Clean-water tank of a round floor scrubber: 40 litres to the full switch.

Datum: chassis plate's top, under the axle's middle; x left, y rearward, z up.

- Stay within 315 mm radius, and within 308 mm up to z = 37, where the base covers' steel lugs stand on the plate. Keep free a bay 310 mm wide from y = 7 rearward, for battery and suction motor.
- A second tank rests on top at z = 434.
- Front face y = −110 carries a cabinet on four M6 screws: x ±224, z 97 and 349. Battery cables enter the cabinet's back on the centreline, z 150 to 275.
- M6 brackets: front x ±245, z 28 and x ±92, z 406; bay sides y 42, z 28. Side covers: two M6 points, radius 313, 128° from the front, z 107.
- Front ports: 40 mm filler (x 150, z 393); 16 mm stems at outlet (−200, 28) and switches (56, 39), (−150, 402).
- Floor, 32 mm: overflow (214, 150), sump (−214, 150).
- Detergent; 300 a year.

A closed U-shaped vessel at 300 a year suits rotomoulding, and HDPE can be welded. Detergent does not dissolve it, but can slowly crack it where it is stressed, as round inserts and welds, so it must be a rotomoulding grade with high stress-crack resistance. The wall is 8 mm.

The outside is a circle of 307 mm radius, 1 mm clear of the lugs, cut flat at y = −110 and y = 238, with a bay from y = 4, 312 mm wide at its front. About 105,000 mm² inside, times 394 mm up to the full switch, is 41 litres; the tunnel and bosses bring it to about 40.

The cables get a moulded tunnel from the bay to the front face, 48 × 132 mm there. The mould opens front to back, so the tunnel and the front bosses draw straight. The other four bosses lie across that draw. The pins of all twelve have no draft, and are pulled before the mould opens.

Without draft, the shrinking polyethylene would grip the cores of the tunnel and of the bay's sides. So both widen rearward by 1° a side: the tunnel from 48 × 132 to 52 × 136 mm, the bay from 312 to 320 mm. That costs 0.4 litres, which still leaves about 40. At the bay's brackets, 38 mm behind its front, the sides lie 0.7 mm further out. The two inserts there stand proud by as much, and the brackets bear on them at x ±156.

All twelve M6 points are blind bosses for 22 mm inserts, so no screw reaches the water. The two inserts for the side covers stand 6 mm proud of the tank, to reach radius 313. Ports are drilled afterwards: 50 mm for the filler's grommet, 22 mm for the stems' grommets, and 32 mm in the floor for welded fittings. The upper and lower edges are rounded to 15 mm.

The part in CadQuery (millimetres):

```python
"""Solution tank. Here z = 0 is the ground, 222 mm below the brief's datum; x and y are the same."""

from math import cos, radians, sin, sqrt
import cadquery as cq

TANK_WALL = 8
TANK_Z = 656
FLOOR_Z = 214
FLOOR_T = 8
FLOOR_TOP = FLOOR_Z + FLOOR_T
SOLUTION_R, SOLUTION_FRONT, BAY_HALF, BAY_Y, LEG_END, TANK_EDGE = 307, -110, 156, 4, 238, 15
DUCT_W, DUCT_H, DUCT_DROP = 48, 132, 10  # the tunnel through the solution tank that leads the cables from the bay into the back of the box
CORE_LEAN = sin(radians(1)) / cos(radians(1))  # bay and tunnel widen rearward by 1 degree a side, to leave their cores; their widths above are those at the front
OVERFLOW = (214, 150)
SUMP = (-214, 150)
STUB_D = 32
BRIM_Z = 624
GROMMET_D = 50
STEM_HOLE = 22
FILLER = (150, 615)  # x and z on the front
OUTLET_X = -200
OUTLET_Z = FLOOR_TOP + 28
ANGLE_HOLE = 28
INSERT_D = 10
INSERT_L = 22
BOX_Z = 445
BOX_SCREWS = [(x, y) for x in (224, -224) for y in (126, -126)]
CUP_H = 16
POST_Z = 329


def place(origin, z_dir):
    return cq.Location(cq.Plane(origin=origin, normal=z_dir))


def seat(a, r, z):
    """A place a degrees round from the front, at radius r, whose z looks outward."""
    x, y = sin(radians(a)), -cos(radians(a))
    return place((r * x, r * y, z), (x, y, 0))


def front(x, z):
    """A place on the flat front of the tank, whose z looks forward."""
    return place((x, SOLUTION_FRONT, z), (0, -1, 0))


PANEL_LOW_INSERTS = [seat(a, 328.6 - CUP_H, POST_Z) for a in (128, -128)]
LOW_ANGLES = [front(x, FLOOR_TOP + ANGLE_HOLE) for x in (245, -245)] + [
    place((s * BAY_HALF, 42, FLOOR_TOP + ANGLE_HOLE), (-s, 0, 0)) for s in (1, -1)
]
HIGH_ANGLES = [front(x, TANK_Z - ANGLE_HOLE) for x in (92, -92)]
BOX_INSERTS = [front(x, BOX_Z + y) for x, y in BOX_SCREWS]
SOLUTION_INSERTS = PANEL_LOW_INSERTS + LOW_ANGLES + HIGH_ANGLES + BOX_INSERTS

STUB_SEATS = [place((x, y, FLOOR_TOP), (0, 0, -1)) for x, y in (OVERFLOW, SUMP)]
FILLER_SEAT, OUTLET_SEAT = front(*FILLER), front(OUTLET_X, OUTLET_Z)
LEVEL_SEATS = [front(56, FLOOR_TOP + 39), front(-150, BRIM_Z)]

CORE_R = 4.5  # each pin ends round, under the insert


def insert_core(depth, ahead=6):
    """The pin, or with a depth the skin that forms round it."""
    deep = INSERT_L + CORE_R + depth
    return (
        cq.Workplane("XY", origin=(0, 0, -deep))
        .circle(INSERT_D / 2 + depth)
        .extrude(deep + ahead)
        .faces("<Z")
        .edges()
        .fillet(CORE_R + depth)
        .val()
    )


def solution_body(depth):
    r, y0, y1 = SOLUTION_R - depth, SOLUTION_FRONT + depth, LEG_END - depth
    x0, x1 = sqrt(r**2 - y0**2), sqrt(r**2 - y1**2)

    side = [(BAY_HALF - 12 + (y - BAY_Y) * CORE_LEAN, y) for y in (BAY_Y + 12, BAY_Y + 400)]  # the bay less its corner radius, which the offset gives back
    bay = (
        cq.Workplane("XY")
        .polyline(side + [(-x, y) for x, y in side[::-1]])
        .close()
        .offset2D(12 + depth)
        .extrude(TANK_Z + 10)
    )

    body = (
        cq.Workplane("XY", origin=(0, 0, FLOOR_TOP + depth))
        .moveTo(-x0, y0)
        .lineTo(x0, y0)
        .threePointArc((r, 0), (x1, y1))
        .lineTo(-x1, y1)
        .threePointArc((-r, 0), (-x0, y0))
        .close()
        .extrude(TANK_Z - FLOOR_TOP - 2 * depth)
        .cut(bay)
    )
    body = (
        body.edges("|Z")
        .filter(lambda e: not SOLUTION_FRONT + 20 < e.Center().y < LEG_END - 20)
        .fillet(TANK_EDGE + 3 - depth)
    )
    body = body.faces("<Z or >Z").edges().fillet(TANK_EDGE - depth)

    back, ahead = BAY_Y + 20, SOLUTION_FRONT - 20
    grown_back, grown_ahead = [depth + (y - SOLUTION_FRONT) * CORE_LEAN for y in (back, ahead)]
    duct = (
        cq.Workplane("XZ", origin=(0, back, BOX_Z - DUCT_DROP))
        .slot2D(DUCT_H + 2 * grown_back, DUCT_W + 2 * grown_back, 90)
        .workplane(offset=back - ahead)
        .slot2D(DUCT_H + 2 * grown_ahead, DUCT_W + 2 * grown_ahead, 90)
        .loft(ruled=True)
    )
    body = body.cut(duct)

    core = insert_core(depth)
    for p in SOLUTION_INSERTS:
        body = body.cut(cq.Workplane(obj=core.moved(p)))
    return body


def drill(part, places, d, depth, ahead=0):
    """Holes from ahead above each place down its z, cut from the part."""
    tool = cq.Workplane("XY", origin=(0, 0, -depth)).circle(d / 2).extrude(depth + ahead).val()
    for p in places:
        part = part.cut(cq.Workplane(obj=tool.moved(p)))
    return part


SOLUTION_PORTS = [([FILLER_SEAT], GROMMET_D), ([OUTLET_SEAT] + LEVEL_SEATS, STEM_HOLE), (STUB_SEATS, STUB_D)]

outer, inner = solution_body(0), solution_body(TANK_WALL)
tank = outer.cut(inner)
for places, d in SOLUTION_PORTS:
    tank = drill(tank, places, d, TANK_WALL + 2, 2)

result = tank
```
